Rain falls straight onto a golf trolley's handle console, and this part closes its top and holds the touchscreen. With the plane through the middle of the 31 mm round grip as datum, and distances out, behind and ahead taken from the stem's axis, the console's rim is about 300 mm wide and runs from 70 behind to 40 ahead; its foam gasket, 4 mm wide and 2 thick, seats 1.4 below the datum and crosses the console 124 mm to either side, beyond which the grip passes through, its centre line curving at a radius of 126 about a point 31 out and 16 behind. The screen's glass is 140 x 80 x 1.2 mm with a 132 x 72 mm body behind it, centred 15 behind; 3.5 x 13 mm tapping screws come up from below at 112 out, 26 behind and 6 ahead, from seats 14 below the datum, a 3.5 mm trim strip is bonded along the rear edge, and 1,200 are needed a year.

Sun and rain point to ASA, injection moulded and coloured through.

The middle is a flat plate 3 mm thick, its underside on the datum plane, so that it squeezes the gasket from 2 to 1.4 mm at the screws. Midway along the front and rear edges most of the squeeze is lost: foam at about 0.03 N/mm² pushes up with 0.24 N per mm of length on the two edges together, and plate and glass (EI about 1.0 million N mm²) would bow 1.6 mm over the 224 mm between the screws even with clamped ends, if that push held. It fades to nothing over the 0.6 mm of squeeze, so they come to rest about 0.5 mm up and leave only 0.1 mm of squeeze, too little to keep rain out. The gasket's designer is therefore asked for adhesive on both faces. Pressed down by hand along both edges as the lid goes on, the gasket seals by its bond to the console's rim, and it is renewed whenever the lid comes off. Beyond 108 mm the lid rises into two hollow cheeks that clear the grip by 0.3 mm. Their front outer corners lie 141 out and 20.9 ahead, where this clearance leaves about 1 mm of wall; at 145 out and 20 ahead it would leave only about 0.1 mm, which will not fill in the mould and would be sharp to the hand. The trim runs on up the cheeks' outer edges to 12 ahead; its designer is asked to let it follow this outline, which brings its tips in by 3.3 mm. A rib under each cheek, 124 mm out, carries on the sealing line where the plate has lifted away.

The screen drops in from above. Its glass lies in a recess 1.5 mm deep, on a ledge about 3.7 mm wide that takes the adhesive tape, and its body passes through a window of 133 x 73 mm. The glass alone would fill a depth of 1.2 mm, and on a tape of 0.3 mm would stand 0.3 mm proud; at 1.5 mm it lies flush.

Four posts reach 14 mm down to the screws' seats. Fixing from below leaves no screw hole in the top face for water to enter.

The part in CadQuery (millimetres):

```python
"""Console lid."""

import math
import cadquery as cq

SIDES = (1, -1)  # right, left
WALL = 3  # mouldings
GRIP_D = 31
GRIP_REAR = -152
GRIP_ARCS = ((180, 35), (126, 89))  # radius and degrees of its arcs
LID = [(62, -70, 90), (150, -33, 4), (141, 20.9, 4), (56, 40, 250)]  # the third corner leaves about 1 mm of wall over the grip
BULKHEAD_X = 124
SCREEN, SCREEN_Y = (140, 80), -15  # 5.5 inch, 122 x 68 lit
GLASS_T, TAPE_T = 1.2, 0.3  # the screen's glass, and the tape under it
LID_SCREWS = [(s * 112, y) for s in SIDES for y in (-26, 6)]


def tan(a):
    return math.tan(math.radians(a))


def both(half):
    """Corners on the right, and their mirror images on the way back."""
    return [*half, *[(-c[0], *c[1:]) for c in reversed(half)]]


def outline(corners, inset, z):
    """A closed line at height z through corners (a, b, radius), moved in by inset."""
    points, n = [cq.Vector(c[0], c[1], z) for c in corners], len(corners)
    ways = [(points[(i + 1) % n] - points[i]).normalized() for i in range(n)]
    ends, edges = [], []
    for i, (x, y, r) in enumerate(corners):
        a, b = ways[i - 1], ways[i]
        k = 1 + a.dot(b)
        corner = points[i] + cq.Vector(-a.y - b.y, a.x + b.x, 0) * (inset / k)
        back = (r - inset) * a.cross(b).z / k
        ends.append((corner - a * back, corner + b * back))
    for i, (a, b) in enumerate(ends):
        edges.append(cq.Edge.makeTangentArc(a, ways[i - 1], b))
        edges.append(cq.Edge.makeLine(b, ends[(i + 1) % n][0]))
    return cq.Wire.assembleEdges(edges)


def posts(z0, z1, d, draft):
    """Rounds at the lid's screws, d across at z0. They narrow by draft degrees."""
    cone = cq.Solid.makeCone(d / 2, d / 2 - (z1 - z0) * tan(draft), z1 - z0)
    return (
        cq.Workplane(origin=(0, 0, z0))
        .pushPoints(LID_SCREWS)
        .eachpoint(lambda loc: cone.moved(loc), True)
    )


PILOT = {2.9: 2.3, 3.5: 2.8, 4.2: 3.3}  # for tapping screws


def grip_form(inset=0):
    """The front arcs of the grip, right and left."""
    r = GRIP_D / 2 - inset
    (r0, a0), (r1, a1) = GRIP_ARCS
    x = (r0 - r1) * math.sin(math.radians(a0))
    y = GRIP_REAR + r0 - (r0 - r1) * math.cos(math.radians(a0))
    return (
        cq.Workplane("XZ")
        .moveTo(r1 - r, 0)
        .threePointArc((r1, r), (r1 + r, 0))
        .close()
        .revolve(a1, (0, 0, 0), (0, 1, 0))
        .rotate((0, 0, 0), (0, 0, 1), a0 - 90)
        .translate((x, y, 0))
        .mirror("YZ", union=True)
    )


LID_SEAT = -14


def under_lid(inset=0):
    return (
        cq.Workplane("XZ")
        .polyline(both([(170, -5), (170, 22 - inset), (108, WALL - inset)]))
        .close()
        .extrude(80, both=True)
        .edges(cq.selectors.BoxSelector((-109, -1, -1), (109, 1, 4)))
        .fillet(20)
    )


def lid_form(inset=0):
    near = outline(both(LID), inset, -inset)
    far = outline(both(LID), inset + (20 + inset) * tan(1), 20)
    return cq.Workplane(obj=cq.Solid.makeLoft([near, far], True)).intersect(under_lid(inset))


# it bears on the gasket
bulkhead_rib = (
    cq.Workplane(origin=(BULKHEAD_X, 0, 0))
    .rect(2.4, 90)
    .workplane(offset=12)
    .rect(2.4 + 24 * tan(0.5), 90 + 24 * tan(0.5))
    .loft(ruled=True)
    .intersect(lid_form(1.5))
)

screen_window = (
    cq.Workplane(origin=(0, SCREEN_Y, -1))
    .box(SCREEN[0] - 7, SCREEN[1] - 7, 5, centered=(True, True, False))
    .edges("|Z")
    .fillet(2)
)
glass_z = WALL - GLASS_T - TAPE_T
screen_recess = (
    cq.Workplane(origin=(0, SCREEN_Y, glass_z))
    .box(SCREEN[0] + 0.4, SCREEN[1] + 0.4, 5 - glass_z, centered=(True, True, False))
    .edges("|Z")
    .fillet(5.2)
)

lid = (
    lid_form()
    .cut(lid_form(WALL))
    .cut(grip_form(-0.3))
    .union(posts(LID_SEAT, WALL - 0.5, 7.2, -1))
    .union(bulkhead_rib)
    .union(bulkhead_rib.mirror("YZ"))
    .cut(posts(LID_SEAT, 0, PILOT[3.5] + 0.1, 0.55))
    .cut(screen_window)
    .cut(screen_recess)
)

result = lid
```
